- Closes the base of a benchtop reactor at the front and from below. It must come off without a pipe being opened.
- Datum: middle of the base at bench level; x right, y back, z up.
- Cover, an inverted U: 397 mm wide inside, deck underside at z 84.5, inside bends of 1.5 mm radius, front edge at y -132.5. Each side has 4.5 mm holes at y -90, -4 and 82, z 19.
- Rear panel: inner face at y 117, 4.5 mm holes at x -130, 0 and 130, z 19. Its side flanges, 3 mm thick, reach forward to y 94.
- Four feet, 7 mm high, M4, at (±166, ±107).
- Carries the whole reactor, 12 kg at most, or 30 N a foot.
- Two conductors above (±36, 0) run near 80 °C; their cooling air enters here and leaves at the rear.
- Indoor bench. 30 a year.

No pipe or socket is fixed to this part, so it drops away once its screws are out. It is one piece of 1.5 mm DC01, laser cut, bent five times and powder coated.

- **Width 396.4 mm:** 0.3 mm a side in the cover for paint and bends.
- **Flanges 20 mm high** at both sides and the back meet the screw holes. Their 5.4 mm holes take clinch nuts, since 1.5 mm of sheet holds only two turns of an M4 thread and nobody can reach inside a closed base. Four more in the floor hold the feet.
- **Side flanges end at y 92,** 2 mm short of the rear panel's, and the floor behind them steps in to x ±191 to clear those.
- **A 12 mm lip** stiffens the front's long top edge. The top corners are cut 4 mm down to clear the cover's bends.
- **Eleven slots of 4 x 70 mm** lie under the warm conductors, about 30 cm² of opening.

The part in FreeCAD (millimetres):

```python
"""Chassis. Front and floor in one, with a lip under the deck and flanges for the cover and the rear panel.
Air enters by the slots under the feedthroughs, and leaves by those of the rear panel."""

import math

import FreeCAD as App
import Part
from FreeCAD import Vector

BASE_W, BASE_D, DECK_Z = 400, 265, 86
SHEET, BEND_R, RELIEF = 1.5, 1.5, 2
PANEL_T = 3
OVERHANG = 12.5
WALL_X, PANEL_Y, UNDER_DECK = BASE_W / 2 - SHEET, BASE_D / 2 - OVERHANG, DECK_Z - SHEET
SIDE_PLAY = 0.3  # at each side of chassis and rear panel in the cover
INNER_HALF, CORNER_DROP = WALL_X - SIDE_PLAY, 1
FOOT_H = 7
FOOT_X = 166
FOOT_Y = 107
FLANGE_W, FRONT_LIP, LIP_HALF = 20, 12, 191
TRAY_FLANGE_Y = (-105, 92)
LOW_SCREW_Z, SIDE_SCREW_Y, LIP_SCREW_X = 19, (-90, -4, 82), (-130, 0, 130)
AIR_SLOTS, AIR_SLOT_W, AIR_SLOT_PITCH, FLOOR_SLOT_L = 11, 4, 10, 70
CLINCH_HOLE = 5.4
X = Vector(1, 0, 0)
Y = Vector(0, 1, 0)
Z = Vector(0, 0, 1)


def outline(origin, u_dir, v_dir, *corners):
    """A face through square corners (u, v), or (u, v, radius) for a rounded one."""
    points = [origin + u_dir * c[0] + v_dir * c[1] for c in corners]
    bends = []
    for i, (corner, point) in enumerate(zip(corners, points)):
        radius = corner[2] if len(corner) == 3 else 0
        before = (points[i - 1] - point).normalize()
        after = (points[(i + 1) % len(points)] - point).normalize()
        middle = point + (before + after) * (radius * (1 - math.sqrt(0.5)))
        bends.append((radius, point + before * radius, middle, point + after * radius))
    edges = []
    for i, (radius, start, middle, end) in enumerate(bends):
        if radius:
            edges.append(Part.Arc(start, middle, end).toShape())
        edges.append(Part.LineSegment(end, bends[(i + 1) % len(bends)][1]).toShape())
    return Part.Face(Part.Wire(edges))


def slot(x, y, z, length, width, depth):
    """A slot along y with round ends, from z upward."""
    r, s = width / 2, (length - width) / 2
    a, b = Vector(x + r, y - s, z), Vector(x + r, y + s, z)
    c, d = Vector(x - r, y + s, z), Vector(x - r, y - s, z)
    wire = Part.Wire([
        Part.LineSegment(a, b).toShape(),
        Part.Arc(b, Vector(x, y + s + r, z), c).toShape(),
        Part.LineSegment(c, d).toShape(),
        Part.Arc(d, Vector(x, y - s - r, z), a).toShape(),
    ])
    return Part.Face(wire).extrude(Z * depth)


SIDE_SCREWS = [(y, LOW_SCREW_Z) for y in SIDE_SCREW_Y]
FEET = [(x, y) for y in (-FOOT_Y, FOOT_Y) for x in (-FOOT_X, FOOT_X)]
FLOOR_SLOTS = [((k - (AIR_SLOTS - 1) / 2) * AIR_SLOT_PITCH, 0) for k in range(AIR_SLOTS)]
OUTER_R = BEND_R + SHEET

front, back, floor, top = -PANEL_Y, PANEL_Y - PANEL_T, FOOT_H + SHEET, FOOT_H + FLANGE_W
(y0, y1), root = TRAY_FLANGE_Y, INNER_HALF - OUTER_R

chassis = outline(
    Vector(-INNER_HALF, 0, 0), Y, Z,
    (front, FOOT_H, OUTER_R), (back, FOOT_H, OUTER_R), (back, top), (back - SHEET, top),
    (back - SHEET, floor, BEND_R), (front + SHEET, floor, BEND_R), (front + SHEET, UNDER_DECK - SHEET, BEND_R),
    (front + FRONT_LIP, UNDER_DECK - SHEET), (front + FRONT_LIP, UNDER_DECK), (front, UNDER_DECK, OUTER_R),
).extrude(X * (2 * INNER_HALF))

# The floor stands back beside each side flange, and the lip clears the cover's bend
drop = OUTER_R + CORNER_DROP
beside = Part.makeBox(WALL_X - LIP_HALF, back - y0 + RELIEF, top, Vector(LIP_HALF, y0 - RELIEF, 0))
corner = Part.makeBox(WALL_X - LIP_HALF, -front, drop, Vector(LIP_HALF, front, UNDER_DECK - drop))
flange = outline(
    Vector(0, y0, 0), X, Z,
    (LIP_HALF, FOOT_H), (INNER_HALF, FOOT_H, OUTER_R), (INNER_HALF, top),
    (root + BEND_R, top), (root + BEND_R, floor, BEND_R), (LIP_HALF, floor),
).extrude(Y * (y1 - y0))
for cutter in (beside, corner):
    chassis = chassis.cut(cutter).cut(cutter.mirror(Vector(0, 0, 0), X))
chassis = chassis.multiFuse([flange, flange.mirror(Vector(0, 0, 0), X)]).removeSplitter()

holes = [Part.makeCylinder(CLINCH_HOLE / 2, 2 * WALL_X, Vector(-WALL_X, y, z), X) for y, z in SIDE_SCREWS]
holes += [Part.makeCylinder(CLINCH_HOLE / 2, SHEET, Vector(x, back, LOW_SCREW_Z), -Y) for x in LIP_SCREW_X]
holes += [Part.makeCylinder(CLINCH_HOLE / 2, SHEET, Vector(x, y, FOOT_H)) for x, y in FEET]
holes += [slot(x, y, FOOT_H, FLOOR_SLOT_L, AIR_SLOT_W, SHEET) for x, y in FLOOR_SLOTS]

result = chassis.cut(holes).removeSplitter()
Part.show(result)
```
